A motor controller works in still air inside a drone's closed plastic arm, and loses about 1.4 W. Design the part that takes the heat from its underside and gives it off to the arm.

Positions are from the board's origin, x along the arm:

- Board: 75 x 24 mm, centred at x = 2.5. A soft thermal pad, 0.5 mm thick, lies under it.
- Two 2.2 mm screws pass through board, pad and this part into plastic posts, at (-20, 7.5) and (6, -8).
- Live pins stand 1.4 mm out of the board's underside: three of 1.7 mm at x = 21.3, y = -3.5, 0 and 3.5, and two at x = -31, y = 2.1 and 7.1. Keep 1.5 mm or more from them.
- Damp, salty air is possible. 12,000 a year.

Live pins reach past the pad, so they decide the outline. The plate is 60 x 24 mm, from x = -26.5 to 33.5, and ends more than 3 mm before the supply pins. A window of 13 x 6 mm with round ends leaves 2.15 mm round the motor pins.

Aluminium 1.5 mm thick carries heat from the transistors out over the whole plate. It also stays flat between its two screws, so that the pad keeps contact. The screw holes are 2.4 mm.

In still air, radiation matters as much as convection, and bare aluminium radiates poorly. The plate is therefore anodised black, which also protects it from salt. The temperature reached is still to be measured.

With no bends or threads, one stroke of a compound die cuts outline, window and holes together, which 12,000 plates a year justify.

The part in build123d (millimetres):

```python
"""Heat spreader."""

from build123d import *

CLEAR_2 = 2.4
ESC_CORNER = 2
ESC_HOLES = [(-20, 7.5), (6, -8)]
ESC_MOTOR = (21.3, 0)
SPREADER = (60, 24)
SPREADER_AT = (3.5, 0)
SPREADER_WINDOW = (13, 6)
SPREADER_T = 1.5


def stadium(size, at=(0, 0), grow=0, angle=0):
    with BuildSketch() as shape:
        with Locations(at):
            SlotOverall(size[0] + 2 * grow, size[1] + 2 * grow, rotation=angle)
    return shape.face()


def panel(size, radius, at=(0, 0), grow=0):
    with BuildSketch() as shape:
        with Locations(at):
            RectangleRounded(size[0] + 2 * grow, size[1] + 2 * grow, radius + grow)
    return shape.face()


thick = SPREADER_T

with BuildPart() as layer:
    with BuildSketch():
        add(panel(SPREADER, ESC_CORNER, SPREADER_AT))
        add(stadium(SPREADER_WINDOW, ESC_MOTOR, angle=90), mode=Mode.SUBTRACT)
        with Locations(*ESC_HOLES):
            Circle(CLEAR_2 / 2, mode=Mode.SUBTRACT)
    extrude(amount=thick)

result = layer.part
```
